Four ball bearings and a sleeve share one axis at a robot's elbow, and need a shaft. Distances are from the arm's middle plane, near side positive.
- Upper arm bearings: bore 8, width 5, centred at ±26.4 mm. They support the shaft.
- Forearm bearings: the same type, centred at ±18.9 mm. In a stall they load the shaft with 700 N at -18.9 and 150 N at +18.9, in the same direction.
- Sleeve: bore 8, between the forearm bearings. An M4 set screw in it, at -6 mm, fixes it to the shaft both ways.
- The shaft is slid in by hand through the bearings and must come out again for service.
- Its ends may pass the arm's outer faces, at ±29.8 mm, by 1 mm at most.
- 300 a year.

Hand assembly asks for a plain shaft with a slight slip fit: 7.98 mm, turned and ground from 303 stainless bar, which needs no coating that would upset the fit. It is 59.5 mm long, flush with the arm's outer faces, and has 0.4 mm chamfers to lead it into the bearings.

The set screw would raise a burr and lock the shaft in its sleeve. So I turn a waist of 7 mm diameter, 5 wide, centred at -6 mm. A burr stays below the surface there, and the waist's shoulders also keep the shaft from wandering.

The waist is the weakest section. The far support carries 622 N, so bending is 4.7 N m at the far forearm bearing and 3.9 N m at the waist's near edge to it. On 7 mm that gives 114 MPa, about half the steel's yield.

The model, in CadQuery:

```python
"""Elbow shaft."""

import cadquery as cq

MID = 4.76
BREAK = 0.4
SLIP = 0.02
F688 = (8, 16, 5, 10.6, 18, 1.1)
SHAFT_D = F688[0]
SHAFT_WAIST, WAIST_W = 7, 5  # the set screw's seat
UPPER_IN = 25
UPPER_OUT = UPPER_IN + MID
SLEEVE_SCREW = 6

half = UPPER_OUT
waist_z = -SLEEVE_SCREW

waist = (
    cq.Workplane("XY", origin=(0, 0, waist_z - WAIST_W / 2))
    .circle(SHAFT_D / 2 + 1)
    .circle(SHAFT_WAIST / 2)
    .extrude(WAIST_W)
)

result = (
    cq.Workplane("XY")
    .circle((SHAFT_D - SLIP) / 2)
    .extrude(half, both=True)
    .faces("<Z or >Z")
    .edges()
    .chamfer(BREAK)
    .cut(waist)
)
```
